Two 70 x 40 mm steel tubes, a mast and its brace, stand on the crossbeams of a mobile platform and must be removable. Design one foot that serves both. Each beam is 80 mm wide on top and takes two M8 bolts, 58 mm to either side of the middle. Measured from the point midway between the bolts, the mast's footprint is 70 x 40 mm and centred 19 mm forward, as it leans 8.5 degrees. The brace rises at 54.5 degrees, and its footprint is 70 x 49 mm, centred 6 mm rearward. A sideways pull high on the machine puts up to 360 N m on each foot. The beams are sleeved inside at the bolts. 200 a year, for dry halls.

The sideways moment presses one side of the tube down on the beam and lifts the bolt beyond the other side, 58 + 35 = 93 mm away, with about 360 / 0.093 = 3,870 N. That bolt stands 23 mm from the tube's nearer side, so the plate bends with 89 N m. Across 80 mm, a thickness of 6 mm gives 185 MPa, inside S235. At 4 mm it would be 417 MPa, and the plate would yield.

The outline is 160 x 80 mm: the beam's full width, and long enough to leave 22 mm outside each bolt. The mast's front face then stands about 1 mm inside the front edge. Both holes are 9 mm and lie on the centreline, so the same plate fits either tube whichever way round it is laid. A hexagon head keeps about 15 mm from the tube, enough for the weld and a socket.

It is laser-cut with 6 mm corners, tumbled, welded to its tube and coated with it. No other operation is needed.

The model, in FreeCAD:

```python
"""Foot plate."""

import FreeCAD as App
import Part
from FreeCAD import Vector

CLEAR = {2.5: 2.9, 3: 3.4, 4: 4.5, 5: 5.5, 6: 6.6, 8: 9, 12: 13}  # clearance holes
FOOT, FOOT_BOLT_X = (160, 80, 6), 58

size = FOOT
corner = 6
holes = [(x, 0, CLEAR[8]) for x in (-FOOT_BOLT_X, FOOT_BOLT_X)]

part = Part.makeBox(size[0], size[1], size[2], Vector(-size[0] / 2, -size[1] / 2, 0))
part = part.makeFillet(corner, [e for e in part.Edges if e.BoundBox.ZLength > size[2] / 2])
for x, y, d in holes:
    part = part.cut(Part.makeCylinder(d / 2, size[2] + 2, Vector(x, y, -1)))

result = part
Part.show(result)
```
